- Housing of a hand-turned screw drive, pushed as a cartridge into a sloping face. It carries the screw's bush and guides the plunger that the screw feeds.
- Datum: the sloping face, on the screw's axis.
- Body bore: 16 mm, 19 deep. M5 cone-point screws come in from both sides, 6.5 deep.
- Plunger: 8.95 mm diameter, 9 mm stroke, up to 21 N sideways at the guide's inner mouth. Two flats, 8 mm across, face the M5 screws and keep it clear where they press the guide in. A 4 mm round key, 13 deep and on the same side as one of these screws, stops it turning.
- Bush: 5.6 mm press shank, 3.2 long, its flange outward. The face under that flange must stand 7.5 proud of the slope.
- A 16 mm drag washer lies on that face, and a knob skirt of 22 mm bore turns round it.
- Knob torque against the stops: 0.8 N m. Greased, room air.
- Needed: 500 a year.

Bush and plunger must share one axis or the fine thread binds, so the barrel, guide bore and bush seat are turned in one chucking.

The head is 20 mm across: wide enough for the 16 mm washer, and 1 mm clear of the knob's skirt all round. Its underside is the shoulder that sits on the slope. The barrel is 15.97 mm by 18 long, a sliding fit that stops short of the bore's floor. The 9 mm guide runs 22 mm deep and leaves a 3.5 mm wall for the bush.

The two dimples lie 6.25 mm down, 0.25 nearer the shoulder than the cone screws. Tightening therefore pulls the boss on to its shoulder. They are 2 mm deep in a 3.5 mm wall, so they do not break into the guide. A 4 mm hole in one side holds the key, which the body's bore shuts in.

Aluminium 6061-T6 is hard anodised 25 µm in the guide, where the plunger rubs.

CAD program (FreeCAD, mm):

```python
"""Z boss. Origin on the slope. The hard anodised, greased bore of its barrel guides the plunger."""

import FreeCAD as App
import Part
from FreeCAD import Vector

UP = Vector(0, 0, 1)
DOWN = Vector(0, 0, -1)
RUN = 0.03  # play of the barrel in the body's bore
EDGE = 0.2  # broken edges
BOSS_D = 20
BUSH_D = 5.6
Z_BOSS_H = 7.5
Z_WALL = 3.5  # holds the bush
BARREL_D = 16
BARREL_L = 18
BARREL_CHAMFER = 0.5
LOCK_AT = 6.5
DIMPLE_DEPTH, DIMPLE_OFFSET = 2, 0.25  # the dimples lie that far outward of the cones, which draw the boss on to its shoulder
PLUNGER_D = 9
KEY_D = 4
KEY_AT = 13
GUIDE_L = BARREL_L + Z_BOSS_H - Z_WALL


def seat(d, depth, origin, direction):
    """A flat-bottomed bore with a lead-in, from the origin along the direction."""
    hole = Part.makeCylinder(d / 2, depth, origin, direction)
    lead_in = Part.makeCone(d / 2 + EDGE, d / 2, EDGE, origin, direction)
    return hole.fuse(lead_in)


head = Part.makeCylinder(BOSS_D / 2, Z_BOSS_H)
head = head.makeChamfer(EDGE, [e for e in head.Edges if abs(e.CenterOfMass.z - Z_BOSS_H) < 1e-4])
barrel = Part.makeCylinder((BARREL_D - RUN) / 2, BARREL_L, Vector(0, 0, -BARREL_L))
barrel = barrel.makeChamfer(BARREL_CHAMFER, [e for e in barrel.Edges if abs(e.CenterOfMass.z + BARREL_L) < 1e-4])
boss = head.fuse(barrel).removeSplitter()

for side in (1, -1):  # dimples for the lock screws' cones
    tip = Vector(0, side * (BARREL_D / 2 - DIMPLE_DEPTH), DIMPLE_OFFSET - LOCK_AT)
    boss = boss.cut(Part.makeCone(0, DIMPLE_DEPTH, DIMPLE_DEPTH, tip, Vector(0, side, 0)))
boss = boss.cut(seat(PLUNGER_D, GUIDE_L, Vector(0, 0, -BARREL_L), UP))
boss = boss.cut(seat(BUSH_D, Z_WALL, Vector(0, 0, Z_BOSS_H), DOWN))
boss = boss.cut(Part.makeCylinder(KEY_D / 2, BARREL_D, Vector(0, 0, -KEY_AT), Vector(0, 1, 0)))

result = boss.removeSplitter()
Part.show(result)
```
